Two small cameras hang under the nose of a drone's tray, on soft balls that keep rotor vibration out of the picture. Design the bracket that carries both.

Origin midway between the two rear balls, on the bracket's top face; +y is forward.
- Balls: four, at (±24, 0) and (±24, 22) mm. They button into 7 mm holes in 1.5 mm sheet. Each is 13 mm wide, with a rate of 0.3 N/mm.
- Cameras: 28 mm square, 25 g each, held from behind by two M3 screws 18 mm apart.
- One looks level and forward. The other looks down, leaning 25 degrees aft, toward the cargo.

The rotors shake the frame at 67 Hz in the hover. The hanging mass should ring well below that, near 20 Hz. 200 a year.

Both cameras have to keep their angles to each other, so one bent sheet carries them. It is laser-cut from 1.5 mm 5052, as the balls require, and that alloy takes tight bends.

A tab 30 mm wide, just over the camera's 28, leaves the plate at y = -15 and slopes down at 25 degrees. Its underside carries the downward camera. After 36 mm it bends to vertical, and the forward camera sits on that second face, also 36 mm long.

Two ears reach forward past the tab and carry the four balls. Each is 14 mm wide, which leaves 3.5 mm beside a ball's hole. A 2 mm gap on each side separates them from the tab, and starts 4 mm behind the first bend so the sheet doesn't tear there.

With cameras and bracket at about 68 g on 4 x 0.3 N/mm, the natural frequency is √(1,200 / 0.068) / 2π = 21 Hz, a third of the rotors' 67 Hz.

The model, in FreeCAD:

```python
"""Camera bracket."""

import math
import FreeCAD as App
import Part
from FreeCAD import Vector


def sin(a): return math.sin(math.radians(a))


def cos(a): return math.cos(math.radians(a))


def tan(a): return math.tan(math.radians(a))


SIDES = (-1, 1)
M3_FREE = 3.4
BUFFER_HOLE = 7
CAMERA_SCREW_X = 9
CAMERA_BUFFERS = [(k * 24, y) for k in SIDES for y in (0, 22)]
CAMERA_SHEET, CAMERA_BRACKET_W, CAMERA_BACK, CAMERA_EAR = 1.5, 62, 30, 29
CAMERA_KNEE, CAMERA_TILT, CAMERA_FACE = -15, 25, 36  # the downward camera leans aft, toward the cargo eye; each camera has a face this long
CAMERA_TAB_W, CAMERA_RELIEF, CAMERA_RELIEF_Y, CAMERA_CORNER = 30, 2, -19, 4
CAMERA_FRONT, CAMERA_BROW = CAMERA_KNEE + CAMERA_FACE * cos(CAMERA_TILT), -CAMERA_FACE * sin(CAMERA_TILT)


def near(edges, *points):
    """The edges whose middles are at these (y, z) points."""
    return [e for e in edges if any(math.hypot(e.CenterOfMass.y - y, e.CenterOfMass.z - z) < 0.01 for y, z in points)]


def place(x, y, z, tilt=0):
    """A placement at this point, turned about x."""
    return App.Placement(Vector(x, y, z), App.Rotation(Vector(1, 0, 0), tilt))


CAMERA_SEATS = [place(0, CAMERA_FRONT, CAMERA_BROW - CAMERA_FACE / 2, -90),  # forward, and down
                place(0, CAMERA_KNEE, 0, -CAMERA_TILT) * place(0, CAMERA_FACE / 2, -CAMERA_SHEET, 180)]

t, foot = CAMERA_SHEET, CAMERA_BROW - CAMERA_FACE
outer = [(CAMERA_KNEE, 0), (CAMERA_FRONT, CAMERA_BROW)]
inner = [(CAMERA_KNEE - t * tan(CAMERA_TILT / 2), -t), (CAMERA_FRONT - t, CAMERA_BROW - t * tan((90 - CAMERA_TILT) / 2))]

section = [(-CAMERA_BACK, 0), (-CAMERA_BACK, -t), *inner, (CAMERA_FRONT - t, foot), (CAMERA_FRONT, foot), *outer[::-1]]
profile = Part.makePolygon([Vector(-CAMERA_TAB_W / 2, y, z) for y, z in section + section[:1]])
tab = Part.Face(profile).extrude(Vector(CAMERA_TAB_W, 0, 0))
tab = tab.makeFillet(t, near(tab.Edges, *inner))
tab = tab.makeFillet(2 * t, near(tab.Edges, *outer))

# two ears reach forward past the bent tab
plate = Part.makeBox(CAMERA_BRACKET_W, CAMERA_BACK + CAMERA_EAR, t, Vector(-CAMERA_BRACKET_W / 2, -CAMERA_BACK, -t))
plate = plate.makeFillet(CAMERA_CORNER, [e for e in plate.Edges if abs(e.Length - t) < 0.01])
relief_w = CAMERA_TAB_W + 2 * CAMERA_RELIEF
cuts = [Part.makeBox(relief_w, CAMERA_BACK + CAMERA_EAR, 3 * t, Vector(-relief_w / 2, CAMERA_RELIEF_Y, -2 * t))]
cuts += [Part.makeCylinder(BUFFER_HOLE / 2, 3 * t, Vector(x, y, -2 * t)) for x, y in CAMERA_BUFFERS]
plate = plate.cut(cuts)

bracket = tab.fuse(plate).removeSplitter()
screw = Part.makeCylinder(M3_FREE / 2, 4 * t, Vector(0, 0, -2 * t))
bracket = bracket.cut([screw.transformed((camera * place(k * CAMERA_SCREW_X, 0, 0)).toMatrix())
                       for camera in CAMERA_SEATS for k in SIDES])

result = bracket
Part.show(result)
```
